The shell closes a cleaning robot from above, beneath a hinged lid and front cover. Datum: floor at the robot's centre; x right, y forward. Places are x/y.

- Chassis columns, tops z 70.9: ±66/−119, ±159/−20, ±44/148.
- Lid (radius 171.3) and cover: undersides z 76.2.
- Cover's hooks, 8 wide, catching at z 67.9: ±24/150, ±118/92, ±96/48.
- Turret flange: radius 44.5 about 0/35, slides 1.2 back.
- Dust bin, lifted out: x −55.6 to 99.6, y −101.6 to −12; latches 6 beyond, x 20 to 48.
- Water tank, pulled rearward: 211 wide, z 24.5 to 69.2; its catch, 19 wide in the middle, hooks up behind the shell's rear rim to z 70.2.
- Lid's hinge pins, 3.6 mm: ±70/47, z 73.5; arms 14 wide, back to y 22.
- Key stems, 2.8 mm: 0/124, ±19/124.
- Button strip's flange, lens-shaped, 75 × 26 about 0/124: underside z 74.8.
- Sensor ears, z 67.5: 91.4/124.3, −76.3/134.1, 12.5/154, 155.5/7.5, 43.5/−130.3, −68.5/−130.3.
- Rear guide roller, 8.5 × 6.5: 0/−170.5, z 75.4.
- Side panels: 40.6° to 84.6° from the rear, up to z 69.2; their weld laps, 42.6° to 82.6°, rise behind the shell's rim to z 73.
- Bumper, in front: inner radius 164 at the deck, ends 85.8° from the rear, slides 3 back.
- Brush roller's drive, x 50 to 102.5, about y 14: floats up to z 74.3.
- 200,000 yearly.

Nearly everything on top of the robot hangs on this piece, so I make it one PC-ABS moulding: a 2 mm deck from z 73.5 to 75.5, with a rim round the rear half and a frame round the tank's window.

The lid closes 0.7 mm above the deck. Screw heads therefore sit in cups 2.6 mm deep, which land on the chassis columns. The turret's hole has a radius of 46 mm, 1.5 mm more than the flange, which covers its 1.2 mm slide. Where this hole runs into the opening for the bin's front latch, the deck would end in a 28° point at 21.6/−5.6, which could chip, and scratch a finger that reaches for the bin. I therefore cut it off square at x 25, where the deck is 2 mm wide.

The hinge pins drop into slots that are open at the top, so the lid goes on from above, and the front cover can then hold the pins down. Beside each hook slot a rib reaches down to z 68, and the cover's hook catches under it. Sensor bosses hang down to z 67.5.

The mould opens upward, and one slide to the rear draws the tank's window. The frame's posts beside that window are only 7 mm wide, the shell's most delicate place until it is screwed down.

The model, in CadQuery:

```python
"""Upper shell."""

import math
import cadquery as cq


def both(*places):
    """Each place, and its mirror image across x = 0."""
    return [(side * p[0], *p[1:]) for p in places for side in (1, -1)]


DRAFT = 0.6
WALL = 2
BOSS, PILOT, CLEAR = {2.2: 4.8, 2.9: 6}, {2.2: 1.75, 2.9: 2.3}, {2.2: 2.6, 2.9: 3.4}  # by tapping screw
BEACON_XS = (0, 56, -56)  # x of the infrared beacons on the robot's dock; its two rear sensors stand in line with the outer ones
BODY_R = 174
TOP = 78.5
ROOF = 73.5
RIM_R = 160.5
LID_R = 171.3
LID_LIP = (27, -154, -166, 2.4)
LID_HINGE = (47, ROOF)
LID_HINGE_X = 70
HINGE_HALF = 7
BUTTONS_Y = 124
BUTTONS_HALF = (35, 9)
BUTTON_XS = (-19, 0, 19)
COVER_HOOKS = [(24, 150, 90), (-24, 150, 90), (118, 92, 0), (-118, 92, 180), (96, 48, 0), (-96, 48, 180)]
GUIDE, GUIDE_D, GUIDE_WIDE = (-170.5, 75.4), 8.5, 6.5
BAND, SILL = 69.4, (17, 24.3)  # the white frame round the tank
TANK_LUG_X = 56
SILL_SEAM_X = 6
TANK_HALF = 105.5
TANK_FRONT = -137.5
PANEL_ARC = (40.6, 84.6)
BUMPER_FLAGS = (57, 123)
LIDAR_Y = 35
TURRET_HOLE = 46
SHELL_SCREWS = both((66, -119), (159, -20), (44, 148))
ROLLER_CASE = (88, 101, 102.5)
BIN = (-55.6, 99.6, -101.6, -12)
BIN_LATCH_X = 34


def tan(degrees):
    return math.tan(math.radians(degrees))


def polar(r, degrees, centre=(0, 0)):
    return centre[0] + r * math.cos(math.radians(degrees)), centre[1] + r * math.sin(math.radians(degrees))


def outline(corners, grow=0, plane="XY", origin=(0, 0, 0)):
    """A closed wire through (x, y), or (x, y, radius) where the corner is rounded, offset outward by grow."""
    if sum(a[0] * b[1] - b[0] * a[1] for a, b in zip(corners, corners[1:] + corners[:1])) < 0:
        corners = corners[::-1]
    points = [cq.Vector(c[0], c[1]) for c in corners]
    wire = cq.Workplane(plane, origin=origin)
    for k, corner in enumerate(corners):
        a, b = (points[k] - points[k - 1]).normalized(), (points[(k + 1) % len(points)] - points[k]).normalized()
        at = points[k] + cq.Vector(a.y + b.y, -a.x - b.x) * (grow / (1 + a.dot(b)))
        rounded = len(corner) == 3 and corner[2] > 0
        start = at
        if rounded:
            turn = math.atan2(a.cross(b).z, a.dot(b))
            r = max(corner[2] + (grow if turn > 0 else -grow), 0.2)
            leg = r * math.tan(abs(turn) / 2)
            start = at - a * leg
        wire = wire.lineTo(start.x, start.y) if k else wire.moveTo(start.x, start.y)
        if rounded:
            wire = wire.threePointArc(at + (b - a).normalized() * (math.hypot(r, leg) - r), at + b * leg)
    return wire.close()


def rect(x0, x1, y0, y1, r=0):
    return [(x0, y0, r), (x1, y0, r), (x1, y1, r), (x0, y1, r)]


def pad(corners, z0, z1, draft=DRAFT, grow=0):
    """An extrusion that is true to size at z0 and narrows toward z1 by its draft."""
    if not draft:
        return outline(corners, grow, origin=(0, 0, z0)).extrude(z1 - z0)
    levels = (z0, grow), (z1, grow - abs(z1 - z0) * tan(draft))
    body = cq.Solid.makeLoft([outline(corners, g, origin=(0, 0, z)).val() for z, g in levels], True)
    faces = body.Faces()
    if any(f.geomType() == "BSPLINE" for f in faces):  # the flat sides become true planes
        faces = [
            cq.Face.makeFromWires(cq.Wire.assembleEdges([cq.Edge.makeLine(e.startPoint(), e.endPoint()) for e in f.Edges()]))
            if f.geomType() == "BSPLINE" else f
            for f in faces
        ]
        body = cq.Solid.makeSolid(cq.Shell.makeShell(faces))
    return cq.Workplane(obj=body)


def block(x0, x1, y0, y1, z0, z1):
    return cq.Workplane(origin=(x0, y0, z0)).box(x1 - x0, y1 - y0, z1 - z0, centered=False)


def copies(body, places):
    """The body at each point or location."""
    solid = body.val()
    return cq.Workplane().pushPoints(places).eachpoint(lambda place: solid.moved(place))


def pegs(places, d, z0, z1, draft=DRAFT):
    """Round pegs of diameter d at z0 that narrow toward z1."""
    h = abs(z1 - z0)
    cone = cq.Solid.makeCone(d / 2, d / 2 - h * tan(draft), h, cq.Vector(0, 0, z0), cq.Vector(0, 0, z1 - z0))
    return copies(cq.Workplane(obj=cone), places)


def bores(places, d, z0, z1):
    return cq.Workplane(origin=(0, 0, z0)).pushPoints(places).circle(d / 2).extrude(z1 - z0)


def mirrored(body):
    return body.mirror("YZ", (0, 0, 0), union=True)


def u_slot(at, wide, z1):
    """A round-ended slot that opens upward to z1."""
    u, z = at
    r = wide / 2 - 0.02
    return [(u - wide / 2 - 0.1, z1), (u - wide / 2, z - wide / 2, r), (u + wide / 2, z - wide / 2, r), (u + wide / 2 + 0.1, z1)]


def body_r(z):
    return BODY_R + (45 - z) * tan(DRAFT)


def rear(profile, degrees):
    """A revolve of the profile (r, z) that spans so far to each side of the robot's rear."""
    return outline(profile, plane="XZ").revolve(2 * degrees, (0, 0, 0), (0, 1, 0)).rotate((0, 0, 0), (0, 0, 1), 270 - degrees)


def lens(half_wide, half_long, y):
    """The buttons' outline: two arcs that meet in rounded tips."""
    r = (half_wide ** 2 + half_long ** 2) / (2 * half_long) * 0.75
    return [(half_wide + 2, y, 1.2), (0, y + half_long * 1.6, r), (-half_wide - 2, y, 1.2), (0, y - half_long * 1.6, r)]


BUTTONS = lens(*BUTTONS_HALF, BUTTONS_Y)
SILL_NOTCH = [(-27, -180), (-8, -165.5, 6), (8, -165.5, 6), (27, -180)]
SWITCH_EAR = 9  # reflective optical switch, from its centre to its screw
SENSOR_EAR = 12.5  # infrared transceiver or wall sensor
BUMPER_SWITCHES = [(polar(154, a), a) for a in BUMPER_FLAGS]
RECEIVER_AT, WALL_SENSOR_AT = ((0, 154), 90), ((155.5, 20), 0)
TAIL_EYES = [((x, TANK_FRONT + 7.2), -90) for x in BEACON_XS[1:]]  # they see and call the dock through the smoked tank
SHELL_SENSOR_SCREWS = [polar(SWITCH_EAR, a - 90, p) for p, a in BUMPER_SWITCHES]
SHELL_SENSOR_SCREWS += [polar(SENSOR_EAR, a - 90, p) for p, a in (RECEIVER_AT, WALL_SENSOR_AT, *TAIL_EYES)]
SHELL_CUP = ROOF - 2.6
BIN_TABS = rect(BIN_LATCH_X - 14, BIN_LATCH_X + 14, BIN[2] - 3, BIN[3] + 3, 2)  # for the latches of the bin's lid
DRIVE_RELIEF = rect(ROLLER_CASE[0] - 42, ROLLER_CASE[2] + 2, 3, 27, 3)  # room for the roller's drive as it floats up
HOOKS_AT = [cq.Location((u, v, 0), (0, 0, 1), a) for u, v, a in COVER_HOOKS]

top, (y, z) = ROOF + WALL, LID_HINGE

shell = cq.Workplane(origin=(0, 0, ROOF)).circle(RIM_R).extrude(WALL)
shell = shell.union(rear([
    (RIM_R - 5, ROOF), (body_r(ROOF) - 2.1, ROOF), (body_r(BAND) - 2.1, BAND), (body_r(BAND), BAND), (body_r(TOP), TOP - 0.7, 1.5),
    (LID_R + 0.4, TOP - 0.7), (LID_R + 0.35, top), (RIM_R - 5, top),
], PANEL_ARC[1]))

# the frame round the tank's window, with a notch in its sill
tank_window = block(-TANK_HALF - 0.3, TANK_HALF + 0.3, -190, -110, SILL[1], BAND)
notch = pad(SILL_NOTCH, *SILL, 0, 2.1).intersect(bores([(0, 0)], 2 * BODY_R - 1, *SILL))
# a notch under each of the tank's lugs, and two seams in the sill's recess
sill_marks = mirrored(
    block(TANK_LUG_X - 6, TANK_LUG_X + 6, -190, -150, SILL[1] - 1.5, SILL[1])
    .union(block(SILL_SEAM_X - 0.3, SILL_SEAM_X + 0.3, -175, -165.1, *SILL))
)
frame = (
    rear([(body_r(SILL[0]) - 2.1, SILL[0]), (body_r(SILL[0]), SILL[0]), (body_r(BAND), BAND), (body_r(BAND) - 2.1, BAND)], PANEL_ARC[0] - 0.1)
    .cut(tank_window)
    .union(notch)
    .cut(pad(SILL_NOTCH, SILL[0] - 1, SILL[1] + 1, 0))
    .cut(sill_marks)
)
shell = shell.union(frame)

# a rib over the notch
rib = (
    pad(SILL_NOTCH, BAND, ROOF + 0.5, -DRAFT, 2.2)
    .intersect(bores([(0, 0)], 2 * BODY_R - 2, BAND, TOP))
    .cut(pad(SILL_NOTCH, BAND, ROOF + 0.5, DRAFT, -0.1))
)
shell = shell.union(rib)

# finger recess
shell = shell.cut(
    cq.Workplane("XZ", origin=(0, -160, 0))
    .polyline([(-LID_LIP[0], TOP + 1), (4 - LID_LIP[0], top), (LID_LIP[0] - 4, top), (LID_LIP[0], TOP + 1)])
    .close()
    .extrude(20)
)

# guide
shell = shell.union(mirrored(
    pad(rect(GUIDE_WIDE / 2 + 0.3, GUIDE_WIDE / 2 + 3.3, GUIDE[0] - 2.4, GUIDE[0] + 2.4, 0.5), top - 0.5, GUIDE[1] + 1.6)
    .union(block(GUIDE_WIDE / 2 + 0.3, GUIDE_WIDE / 2 + 3.3, GUIDE[0] - 2, GUIDE[0] + 2.4, ROOF - 1, ROOF))
))
shell = shell.cut(
    block(-GUIDE_WIDE / 2 - 0.3, GUIDE_WIDE / 2 + 0.3, -180, GUIDE[0] + GUIDE_D / 2 + 0.4, GUIDE[1] - GUIDE_D / 2 - 0.3, TOP)
).cut(
    outline([(GUIDE[0] - 0.96, TOP), (GUIDE[0] - 0.96, GUIDE[1] - 1, 0.95), (GUIDE[0] + 0.96, GUIDE[1] - 1, 0.95), (GUIDE[0] + 0.96, TOP)],
            plane="YZ", origin=(-6.1, 0, 0)).extrude(12.2)
)

# thicker places under the roof: screw cups, buttons, hinges and cover hooks
shell = (
    shell.union(pegs(SHELL_SCREWS, 10.4, ROOF + 0.5, SHELL_CUP))
    .union(pad(BUTTONS, ROOF + 0.5, ROOF - 0.7, grow=5))
    .union(mirrored(pad(rect(LID_HINGE_X - HINGE_HALF - 6, LID_HINGE_X + HINGE_HALF + 6, y - 3.8, y + 3.8, 1), ROOF + 0.5, z - 3.8)))
    .union(copies(pad(rect(0, 1.8, -5, 5), ROOF + 0.5, ROOF - 5.5), HOOKS_AT))
)

# screw bosses for the sensors, with pilot holes for tapping screws
shell = shell.union(pegs(SHELL_SENSOR_SCREWS, BOSS[2.2], ROOF - 6, ROOF + 0.5, -DRAFT))
shell = shell.cut(pegs(SHELL_SENSOR_SCREWS, PILOT[2.2] + 0.06, ROOF - 6, ROOF + 0.2))

shell = (
    shell.cut(pegs(SHELL_SCREWS, 6.6, top, SHELL_CUP + WALL))
    .cut(pad(BUTTONS, top, ROOF + 1.3, grow=3))
    .cut(bores(SHELL_SCREWS, CLEAR[2.9], SHELL_CUP - 1, top))
    .cut(bores([(x, BUTTONS_Y) for x in BUTTON_XS], 3, ROOF - 2, top))
    .cut(pad(DRIVE_RELIEF, ROOF, ROOF + 1, 20))
)

# openings for the bin, the turret and the latches
shell = (
    shell.cut(pad(rect(*BIN, 4), ROOF - 1, top + 1, 0, 0.6))
    .cut(bores([(0, LIDAR_Y)], 2 * TURRET_HOLE, ROOF - 1, top + 1))
    .cut(block(-14, BIN_LATCH_X - 9, -14, 0, ROOF - 1, top + 1))  # the block ends the deck square, where it is at least 2 wide
    .cut(pad(BIN_TABS, ROOF - 1, top + 1, 0, 3.4))
)

# hinges of the lid, and slots for the cover's hooks
hinge_slot = outline(u_slot(LID_HINGE, 3.9, top + 1), plane="YZ", origin=(LID_HINGE_X - HINGE_HALF - 4.3, 0, 0)).extrude(2 * HINGE_HALF + 8.6)
shell = (
    shell.cut(mirrored(block(LID_HINGE_X - HINGE_HALF - 0.25, LID_HINGE_X + HINGE_HALF + 0.25, y - 26, y + 5, z - 5, top + 1)))
    .cut(mirrored(hinge_slot))
    .cut(copies(block(-2.4, 0, -4.4, 4.4, ROOF - 1, top + 1), HOOKS_AT))
)

result = shell
```
